This part holds a small ROV up and upright: at least 6.5 N of lift in sea water, at 100 m depth (1.0 MPa). People will also pick the vehicle up by it, which is 42 N.

Datum: y = 0 at the aft face of the aft upright, z = 0 at the uprights' tops, x = 0 on the centre line.

- Two uprights, 53 wide, at y 0 to 10 and 256 to 266.
- Two retaining rails on the uprights' sides, inner faces 53 apart, z −9 to 0. They curve in at the ends on a 26.5 radius about y −13 and 270.
- Two vertical thrusters at y 80 and 130 blow upward from 41 mm throats that end at z −18.8. Their propellers are taken out upward.
- Brackets pass below at z −15.5. The one at y −24 to −16 turns up at its sides, about x ±28, in a hollow of 3.5 radius.

Stay within y −50 to 310 and below z 60. 100 a year.

Pressure picks the material: closed-cell PVC buoyancy foam of 200 kg/m³ is crushed at 5 MPa, five times what it meets. Under lasting pressure it creeps, so it is sold for service down to 190 m only: 1.9 times the depth here. A block 63 wide, 54 high and 346 long keeps about 0.92 litres after all cuts. That lifts 0.92 × 0.825 = 0.76 kg, or 7.4 N.

It is routed, underside first, then sealed and painted. A mould would never pay at 100 a year.

A groove 9.5 high runs all round, cut in to a width of 53, so the 9 mm rails slide in from the sides. The 5.3 mm lip below them carries the lift, and the 42 N when someone grabs the float, over its whole length. Slots of 10.6 let the two uprights in from below.

Wells of 43 mm go right through over the thrusters. They are wider than the 41 mm throats, so the jets pass and the propellers come out without removing the float. The ends are half round, with no corners to catch. The lower edge is rounded to 3 mm and nests in the bracket's 3.5 mm hollow.

The part in FreeCAD (millimetres):

```python
"""Float. z = 0 is its underside, 14.8 below the uprights' tops; x and y are as in the brief."""

import FreeCAD as App
import Part
from FreeCAD import Vector

LIFT_Y = (80, 130)
RING_T = 10
BOW_Y = 256
PYLON_W = 53
FLOAT_W = 63
FLOAT_H = 54
FLOAT_AFT = -13
FLOAT_FORE = 270  # centre of the round bow
LIP_H, GROOVE_H, FLOAT_EDGE, LIP_EDGE = 5.3, 9.5, 3, 2
WELL_D, PYLON_SLOT = 43, 10.6
RING_MIDDLES = (RING_T / 2, BOW_Y + RING_T / 2)


def slab(z, height, width):
    """A plate with round ends, its underside at z."""
    r = width / 2
    outline = Part.Wire([
        Part.Arc(Vector(r, FLOAT_FORE, z), Vector(0, FLOAT_FORE + r, z), Vector(-r, FLOAT_FORE, z)).toShape(),
        Part.LineSegment(Vector(-r, FLOAT_FORE, z), Vector(-r, FLOAT_AFT, z)).toShape(),
        Part.Arc(Vector(-r, FLOAT_AFT, z), Vector(0, FLOAT_AFT - r, z), Vector(r, FLOAT_AFT, z)).toShape(),
        Part.LineSegment(Vector(r, FLOAT_AFT, z), Vector(r, FLOAT_FORE, z)).toShape(),
    ])
    return Part.Face(outline).extrude(Vector(0, 0, height))


def round_rim(shape, z, radius):
    """Fillet the edges that lie at height z."""
    return shape.makeFillet(radius, [e for e in shape.Edges if abs(e.CenterOfMass.z - z) < 1e-4])


lip = slab(0, LIP_H, FLOAT_W)
lip = round_rim(lip, 0, FLOAT_EDGE)
lip = round_rim(lip, LIP_H, LIP_EDGE)

groove = slab(LIP_H, GROOVE_H, PYLON_W)

body = slab(LIP_H + GROOVE_H, FLOAT_H - LIP_H - GROOVE_H, FLOAT_W)
body = round_rim(body, LIP_H + GROOVE_H, LIP_EDGE)
body = round_rim(body, FLOAT_H, FLOAT_EDGE)

block = lip.multiFuse([groove, body]).removeSplitter()

for y in LIFT_Y:  # wells over the vertical thrusters
    block = block.cut(Part.makeCylinder(WELL_D / 2, FLOAT_H + 2, Vector(0, y, -1)))
for y in RING_MIDDLES:  # slots for the pylons
    corner = Vector(-FLOAT_W, y - PYLON_SLOT / 2, -1)
    block = block.cut(Part.makeBox(2 * FLOAT_W, PYLON_SLOT, LIP_H + GROOVE_H + 1, corner))

result = block.removeSplitter()
Part.show(result)
```
